One metal link joins the two drives of a robot's right shoulder. The datum is the point where the roll axis, running fore and aft, crosses the arm. The pitch drive's output face is 80 mm toward the torso and 18 mm lower: six M5 threads on 52 mm, two of them level with its axis, an 18 mm pilot and, straight below on the same circle, a 3 mm pin. These screws must be driven from the arm's side. The roll drive sits in the link with its output 43 mm ahead of the datum; it is 90 mm across for the first 35 mm, then 72 mm, with six M4 screws on 81 mm. A fork's cheeks turn 43 mm ahead and behind; the yoke between them passes 53 mm from the roll axis. A 4.5 mm cable leaves the pitch drive's centre for the roll drive's rear. Both drives peak at 160 N m; a loaded arm held out sideways bends the link with about 90 N m. 200 a year.

The roll drive needs a drum and the pitch drive a flange, with a neck between. I mill all three from one block of 7075-T6, which saves a bolted joint in the most loaded part of the arm, and anodise it.

The drum has 48 mm radius, which leaves 2.7 mm of wall round the reducer. It is 76 mm wide and so keeps 5 mm from each cheek. Six 13 mm ways run right through it, in line with the M5 screws, for screws and driver. They set the neck's width: at 38 mm it just fits between them. It is 22 mm high.

The cable enters through the flange's 18 mm pilot hole and an 11 mm bore in the neck, and leaves by a 13 mm cross hole, the neck's weakest place. Two strips of 38 × 4.5 mm remain there. At 90 N m they see 90,000 / 2,430 = 37 MPa in bending, and at the roll drive's peak 160,000 / 2,430 = 66 MPa; at the pitch drive's peak the mean shear is 160,000 / 17.5 / 171 = 53 MPa. All three are low for this alloy.

The part in build123d (millimetres):

```python
"""Right shoulder link."""

import math
from collections import namedtuple
from build123d import *

PITCH_X = 140
ROLL_X, ROLL_RISE = 220, 18
Module = namedtuple("Module", "name size ratio d pcd m count gear grip flange body stack air bearing tube shaft_bore out out_pcd out_m out_count pilot brake cap_m length rated peak")
SHOULDER = Module("Shoulder", 25, 120, 90, 81, 4, 6, 31, 8, 4, 72, 19, 42, ("6803", 17, 26, 5), (8, 10), 12, 66, 52, 5, 6, 18, 9, 3, 85, 80, 160)
LEAD_IN = 0.4
CLOCK_PIN = 3
WIDEST_BORED, MILLED_PLAY = 100, 0.12  # a wider seat is milled, and has more play


def fork_half(j):
    """Half the gap between the cheeks that carry a module."""
    return (j.length + 1) / 2


def ring_depth(j):
    """From a module's output face to the face that it is mounted by."""
    return j.gear + j.flange


PITCH = {2: 0.4, 2.5: 0.45, 3: 0.5, 4: 0.7, 5: 0.8, 6: 1, 8: 1.25, 10: 1.5, 12: 1.75}
CLEAR = {2: 2.4, 2.5: 2.9, 3: 3.4, 4: 4.5, 5: 5.5, 6: 6.6, 8: 9, 10: 11}
COUNTERBORE = {2: 4.4, 2.5: 5.2, 3: 6.5, 4: 8.2, 5: 10.2, 6: 11, 8: 15}
SHOULDER_R = 48
SHOULDER_HALF = 38
AXES = {"x": Vector(1, 0, 0), "y": Vector(0, 1, 0), "z": Vector(0, 0, 1)}


def way(name):
    return AXES[name[1]] * (1 if name[0] == "+" else -1)


def seat(origin, z, x):
    return Location(Plane(origin, x_dir=way(x), z_dir=way(z)))


def on(face, level, points):
    """Places on a face that looks along +x, -y and so on. Points are (y, z), (x, z) or (x, y); each place's z leaves the face."""
    k = "xyz".index(face[1])
    return [seat((*p[:k], level, *p[k:2]), face, "+y" if k == 0 else "+x") for p in points]


def circle_of(pcd, count, z, face, start=None):
    """Places on a bolt circle; without a start angle they straddle the x axis."""
    angles = [math.radians((180 / count if start is None else start) + k * 360 / count) for k in range(count)]
    return on(face, z, [(pcd / 2 * math.cos(a), pcd / 2 * math.sin(a)) for a in angles])


def peg(place, d, depth, start=0.0, draft=0.0):
    """A round that runs from start to depth below a place."""
    plane = Plane(place * Pos(0, 0, -start) * Rot(180, 0, 0))
    if draft:
        return Solid.make_cone(d / 2, d / 2 + (depth - start) * math.tan(math.radians(draft)), depth - start, plane)
    return Solid.make_cylinder(d / 2, depth - start, plane)


def drill(places, d, depth, start=0.0):
    add([peg(p, d, depth, start) for p in places], mode=Mode.SUBTRACT)


def lead_in(places, d, size=LEAD_IN):
    """Chamfers the mouths of bores."""
    add([Solid.make_cone(d / 2 + size, d / 2 - 0.5, size + 0.5, Plane(p * Rot(180, 0, 0))) for p in places], mode=Mode.SUBTRACT)


def outline(corners):
    """A flat face through corners (u, v) or (u, v, radius)."""
    points, stops, edges = [Vector(*c[:2]) for c in corners], [], []
    for k, (corner, p) in enumerate(zip(corners, points)):
        a, b = (points[k - 1] - p).normalized(), (points[(k + 1) % len(points)] - p).normalized()
        r, half = corner[2] if len(corner) > 2 else 0, math.acos(max(-1, min(1, a.dot(b)))) / 2
        stops.append((p + a * r / math.tan(half), p + (a + b).normalized() * (r / math.sin(half) - r), p + b * r / math.tan(half)) if r else (p, p, p))
    for before, (first, middle, last) in zip(stops[-1:] + stops, stops):
        if (first - before[2]).length > 1e-6:
            edges.append(Edge.make_line(before[2], first))
        if first is not last:
            edges.append(Edge.make_three_point_arc(first, middle, last))
    face = Face(Wire(edges))
    return face if face.normal_at().Z > 0 else -face


def mirrored(half):
    """The corners of a whole outline, from those on its +u side."""
    return [*half, *((-c[0], *c[1:]) for c in reversed(half) if c[0])]


def oblong(us, vs, r=0):
    return outline([(us[0], vs[0], r), (us[1], vs[0], r), (us[1], vs[1], r), (us[0], vs[1], r)])


def across(axis, level):
    """The sketch plane square to an axis."""
    return {"x": Plane.YZ.offset(level), "y": Plane.XZ.offset(-level), "z": Plane.XY.offset(level)}[axis]


def mount_places(j):
    return circle_of(j.pcd, j.count, ring_depth(j), "-z")


def output_places(j):
    return circle_of(j.out_pcd, j.out_count, 0, "-z")


def clock_place(j):
    return on("-z", 0, [(-j.out_pcd / 2, 0)])[0]


def cut_module_seat(j, place, reducer_too=False):
    """The bore for a module's housing, and the tapped holes round it."""
    mouth = place * Pos(0, 0, ring_depth(j)) * Rot(180, 0, 0)
    drill([mouth], j.body + MILLED_PLAY * (j.body > WIDEST_BORED), j.length)
    if reducer_too:
        drill([place * Rot(180, 0, 0)], j.d + 0.6, ring_depth(j))
    lead_in([mouth], j.body)
    drill([place * p for p in mount_places(j)], j.m, mount_screw(j) - j.grip - j.flange + 3.5 * PITCH[j.m])


def mount_screw(j):
    return {2.5: 16, 3: 16, 4: 20, 5: 30}[j.m]


def cut_output_seat(j, place, thick, sunk=0):
    """The holes of a plate that lies on a module's output: pilot, clocking pin and screws."""
    face = place * Pos(0, 0, -thick)
    drill([place], j.pilot, thick)
    drill([place * clock_place(j) * Rot(180, 0, 0)], CLOCK_PIN + 0.03, thick)
    drill([face * p for p in output_places(j)], CLEAR[j.out_m], thick)
    if sunk:
        drill([face * p for p in output_places(j)], COUNTERBORE[j.out_m], sunk)


def plate(face, axis, a, b):
    """Extrudes a face between two levels, in the piece that is being built."""
    extrude(across(axis, a) * face, amount=b - a, dir=AXES[axis])


def pocket(face, axis, a, b):
    extrude(across(axis, a) * face, amount=b - a, dir=AXES[axis], mode=Mode.SUBTRACT)


def roll_seat(toward):
    return seat((0, -fork_half(SHOULDER), 0), "+y", toward)


SHOULDER_FLANGE_T = 8
SHOULDER_NECK = (19, 11)
SHOULDER_CABLE_X = -60


def make_left_shoulder_link():
    """Its origin is where the roll axis crosses the arm."""
    root, z, (deep, high) = PITCH_X - ROLL_X, -ROLL_RISE, SHOULDER_NECK
    flange, back = seat((root, 0, z), "-x", "+z"), root + SHOULDER_FLANGE_T
    with BuildSketch() as drum:
        Circle(SHOULDER_R)
        add(outline(mirrored([(28, -38.5), (14, -SHOULDER_R - 1.5, 6)])))  # covers the two lowest screw ways
    with BuildPart() as piece:
        with BuildSketch(across("y", deep)) as side:
            add(drum.sketch)
            add(outline(mirrored([(high, 0), (high, back, 7.2), (high + 8, back), (high + 8, root)])).rotate(Axis.Z, -90).translate((0, z)))
            fillet([v for v in side.vertices() if abs(abs(v.Y - z) - high) < 1e-4 and -SHOULDER_R < v.X < -1], 7.2)
        extrude(amount=2 * deep)
        plate(drum.face(), "y", -SHOULDER_HALF, SHOULDER_HALF)
        add(peg(flange, SHOULDER.d - 2, SHOULDER_FLANGE_T))
        cut_module_seat(SHOULDER, roll_seat("-x"), reducer_too=True)
        cut_output_seat(SHOULDER, flange, SHOULDER_FLANGE_T)
        drill([flange * Pos(0, 0, root - SHOULDER_R) * p for p in output_places(SHOULDER)], 13, 2 * SHOULDER_R + 2)  # for screws and driver
        drill(on("+y", deep, [(SHOULDER_CABLE_X, z)]), 13, 2 * deep)
        drill([flange], 11, SHOULDER_CABLE_X - root)
        pocket(oblong((-SHOULDER_R - 5, 0), (-10, 4)), "y", SHOULDER_HALF - 8, SHOULDER_HALF)
    return piece.part


result = mirror(make_left_shoulder_link(), Plane.YZ)
```
